Each foot of a white toy robot wears one coloured band over its toes, 200,000 in a year. Measure up from the floor and forward from the shin's centre. The foot is a smooth dome, rounded in plan: at 16 up it reaches 30.9 forward and 18.2 to each side; at 21 up, 27.4 and 16.0; at 25 up, 22.4 and 13.2; at 27.8 up, 16.6 and 10.2. It is hollow, with a wall of 1.5, and on its centreline a slot 3.3 wide goes right through that wall, from 19.55 to 21.85 forward. Behind, a round boss on the instep reaches 17 forward at 30.6 up and 6.3 to each side. Toes get kicked and dropped on, and the colour must not wear off.

Paint on the toes would be the first to scuff, so the band is a piece of its own, moulded in blue ABS.

It is a 1.3 mm skin whose underside follows the foot with a 0.05 gap for cement. On the centreline it runs from 24.6 back to 17.5 forward, which keeps it ahead of the instep's boss. From there it sweeps back and down both sides and ends 14.6 above the floor.

A peg of 3.2 x 2.2 mm drops into the slot. It sets the band's place while the cement dries and takes knocks from the front. It ends at 24 up, with only the hollow of the foot under it, so it never holds the skin off the foot.

The band is symmetrical, so one tool serves both feet. That tool parts round the band's edge, where the line hardly shows, and the gate sits at one end.

The part in CadQuery (millimetres):

```python
"""Toe band."""

import math
import cadquery as cq

glue_gap = 0.05
foot_rows = [(5, -32.8, 30.9, 19.1, 19.1, 2.6), (11, -32.5, 30.8, 19, 19, 2.6), (16, -30.9, 30, 18.2, 18.2, 2.55), (21, -27.4, 26.2, 16, 16, 2.5),
             (25, -22.4, 21, 13.2, 13.2, 2.4), (27.8, -16.6, 14, 10.2, 10.2, 2.3), (29.2, -11, 8, 7, 7, 2.2)]
heel_taper = 0.12
band_plan = [(0, -24.6), (8, -24.2, 30), (14, -22, 12), (22, -17.5), (22, -8.5), (14, -12.8, 8), (8, -16.4, 20), (0, -17.5)]
band_t, band_foot = 1.3, 14.6
band_peg = (-21.8, -19.6, 1.6, 24)  # from, to, half width, foot


def prism(points, z0, z1):
    """The outline of lines and corner arcs, from z0 to z1."""
    outline = cq.Workplane("XY", origin=(0, 0, z0)).moveTo(*points[0])
    for before, (x, y, *radius), after in zip(points, points[1:], points[2:]):
        if not radius:
            outline = outline.lineTo(x, y)
            continue
        p, r = cq.Vector(x, y), radius[0]
        u = (p - cq.Vector(*before[:2])).normalized()
        v = (cq.Vector(*after[:2]) - p).normalized()
        turn = u.getAngle(v) / 2
        start, end = p - u * (r * math.tan(turn)), p + v * (r * math.tan(turn))
        middle = p + (v - u).normalized() * (r * (1 / math.cos(turn) - 1))
        outline = outline.lineTo(start.x, start.y).threePointArc((middle.x, middle.y), (end.x, end.y))
    return outline.lineTo(*points[-1][:2]).close().extrude(z1 - z0)


def half_section(a, b, depth, n, taper):
    """Half a superellipse over the chord from a to b. It starts just under the parting and leans in from there, for draft."""
    middle, half, under = (a + b) / 2, (a - b) / 2, 0.5
    lean = min(0.03 * depth / half.Length, 0.5)
    turns = [k * math.pi / 200 for k in range(201)]
    rise = [abs(math.sin(t)) ** (2 / n) if 0 < k < 200 else 0 for k, t in enumerate(turns)]
    fine = [middle + half * ((1 - lean * r) * math.copysign(abs(math.cos(t)) ** (2 / n), math.cos(t)))
            + cq.Vector((depth + under) * r * (1 + taper * math.cos(t)) - under, 0, 0) for t, r in zip(turns, rise)]
    run = [0]
    for p, q in zip(fine, fine[1:]):
        run.append(run[-1] + (q - p).Length)
    stops = [run[-1] * k / 10 for k in range(1, 10)]
    spots = [(sum(r <= s for r in run) - 1, s) for s in stops]
    points = [fine[0], *(fine[i] + (fine[i + 1] - fine[i]) * ((s - run[i]) / (run[i + 1] - run[i])) for i, s in spots), fine[-1]]
    ways = [(half * -lean + cq.Vector(way * depth, 0, 0)).normalized() * (run[-1] / 10) for way in (1, -1)]
    return cq.Wire.assembleEdges([
        cq.Edge.makeSpline(points, tangents=ways, parameters=list(range(11)), scale=False),
        cq.Edge.makeLine(fine[-1], fine[0]),
    ])


def even(rows):
    """Rows at even steps, on curves that pass through the given ones and never overshoot them."""
    steps = [max(math.dist(a[:2], b[:2]), math.dist(a[2:4], b[2:4])) for a, b in zip(rows, rows[1:])]
    rates = [[(v - u) / h for u, v in zip(a, b)] for a, b, h in zip(rows, rows[1:], steps)]
    slopes = [rates[0], *([2 * p * q / (p + q) if p * q > 0 else 0 for p, q in zip(a, b)] for a, b in zip(rates, rates[1:])), rates[-1]]
    out, count = [], 2 * len(rows) - 1
    for i in range(count):
        s, k = i * sum(steps) / (count - 1), 0
        while k < len(steps) - 1 and s > steps[k]:
            s, k = s - steps[k], k + 1
        t, h = s / steps[k], steps[k]
        out.append([(1 + 2 * t) * (1 - t) ** 2 * a + t * (1 - t) ** 2 * h * p + t * t * (3 - 2 * t) * b + t * t * (t - 1) * h * q
                    for a, b, p, q in zip(rows[k], rows[k + 1], slopes[k], slopes[k + 1])])
    return out


def hull(rows, inset=0.0, taper=0.0):
    """A smooth half body on +X, through rows (y0, z0, y1, z1, depth, n), set in all round. It reaches just past the parting."""
    rows = [(cq.Vector(0, *r[:2]), cq.Vector(0, *r[2:4]), *r[4:]) for r in even(rows)]
    sections = []
    for k, (a, b, depth, n) in enumerate(rows):
        before, after = rows[max(k - 1, 0)], rows[min(k + 1, len(rows) - 1)]
        step = (after[0] + after[1] - before[0] - before[1]) / 2
        normals = [(after[i] - before[i]).cross(cq.Vector(1, 0, 0)).normalized() for i in (0, 1)]
        moves = [v * (math.copysign(1, v.dot(way)) * inset) for v, way in zip(normals, (b - a, a - b))]
        slope, shift = (after[2] - before[2]) / step.Length, (moves[0] + moves[1]).dot(step.normalized()) / 2
        past = step.normalized() * (0.3 * (k == len(rows) - 1) - 0.3 * (k == 0))
        sections.append(half_section(a + moves[0] + past, b + moves[1] + past, depth + slope * shift - inset * math.hypot(1, slope), n, taper))
    return cq.Workplane(obj=cq.Solid.makeLoft(sections))


def foot_form(inset=0.0):
    return hull([(r[1], r[0], r[2], r[0], r[3], r[5]) for r in foot_rows], inset, heel_taper)


y0, y1, half, foot = band_peg
peg = (
    cq.Workplane("XY", origin=(0, y0, foot))
    .box(half, y1 - y0, 40 - foot, centered=False)
    .intersect(foot_form(-band_t / 2))
)
half_band = (
    prism(band_plan, band_foot, 40)
    .intersect(foot_form(-glue_gap - band_t))
    .cut(foot_form(-glue_gap))
    .union(peg)
)

result = half_band.union(half_band.mirror("YZ"))
```
